In a drone's direct-drive motor the outer bell turns and carries the propeller. This part runs in the fixed bearings and holds the bell down.

- Datum: lower face of the lower bearing; heights run upwards.
- Two bearings, 10 mm bore, at 0 to 6 and 17 to 23 mm. A spring washer preloads them with 40 N, so their inner rings must be free to slide.
- Bell: 10.00 mm bore from 23.5 to 32.2 mm, fixed to this part.
- The propeller hub sits on the bell and is centred by its 13 mm bore.
- Thrust lifts the bell with 76 N; the lower bearing's inner ring takes it.
- An electronics housing lies 3 mm below the datum.
- 3,400 rpm, rain, low mass.
- 2,400 a year.

Two fits share one diameter. The journal is ground to 9.99 mm so that the bearings slide under their spring, and the top is 10.03 mm for a press fit in the bell.

A head 12.96 mm in diameter and 2 mm high lies on the bell. Thrust pushes the bell against it, so the press fit isn't relied on. The same head centres the propeller hub.

At the bottom a clip in a 7 mm groove passes the lift to the bearing. The shaft ends 2.2 mm below the datum, which leaves 0.8 mm to the electronics and 1.25 mm of metal under the groove.

A 5 mm hole, 30 mm deep, saves about 4.7 g. It leaves a 1 mm wall at the groove, where 116 N of thrust and preload gives 6 MPa. Free-turning 303 stainless suits the rain and needs no plating on ground fits.

The part in OpenSCAD (millimetres):

```openscad
// Motor shaft. Z runs upwards; the datum, the lower face of the lower bearing, is at z = 16.

$fn = 96;
eps = 0.01;

SHAFT_D = 10;
BEARING_Z = [16, 33];
BELL_ROOF = 39.5;
BELL_TOP = 48.2;
SHAFT_HEAD = [13, 2];      // diameter, height
CLIP_GROOVE = [7, 0.95];   // diameter, width
SHAFT_HOLLOW = [5, 30];    // diameter, depth

// Drilled hole, upwards from z, with the cone of the drill's point at its end.
module drill(z, d, depth) {
    lathe([[0, z - eps], [d, z - eps], [d, z + depth], [0, z + depth + 0.3 * d]]);
}

// Revolves a profile of [diameter, station] about Z.
module lathe(profile) {
    rotate_extrude()
        polygon([for (p = profile) [p[0] / 2, p[1]]]);
}

SHAFT_END = BEARING_Z[0] - 2.2;
JOURNAL_D = SHAFT_D - 0.01;    // g5: it slides in both inner rings, so that the wave washer preloads them
SHAFT_PRESS = SHAFT_D + 0.03;
SHAFT_TOP = BELL_TOP + SHAFT_HEAD[1];
SHAFT_OUTSIDE = [
    [SHAFT_D - 0.8, SHAFT_END],
    [JOURNAL_D, SHAFT_END + 0.4],
    [JOURNAL_D, BELL_ROOF - 0.4],
    [SHAFT_PRESS, BELL_ROOF],
    [SHAFT_PRESS, BELL_TOP],
    [SHAFT_HEAD[0] - 0.04, BELL_TOP],
    [SHAFT_HEAD[0] - 0.04, SHAFT_TOP - 0.4],
    [SHAFT_HEAD[0] - 0.8, SHAFT_TOP]
];

groove_d = CLIP_GROOVE[0];
groove_w = CLIP_GROOVE[1];

module shaft() {
    difference() {
        lathe(concat([[0, SHAFT_END]], SHAFT_OUTSIDE, [[0, SHAFT_TOP]]));
        lathe([
            [groove_d, BEARING_Z[0]],
            [groove_d, BEARING_Z[0] - groove_w],
            [SHAFT_D + 1, BEARING_Z[0] - groove_w],
            [SHAFT_D + 1, BEARING_Z[0]]
        ]);
        drill(SHAFT_END, SHAFT_HOLLOW[0], SHAFT_HOLLOW[1]);
    }
}

shaft();
```
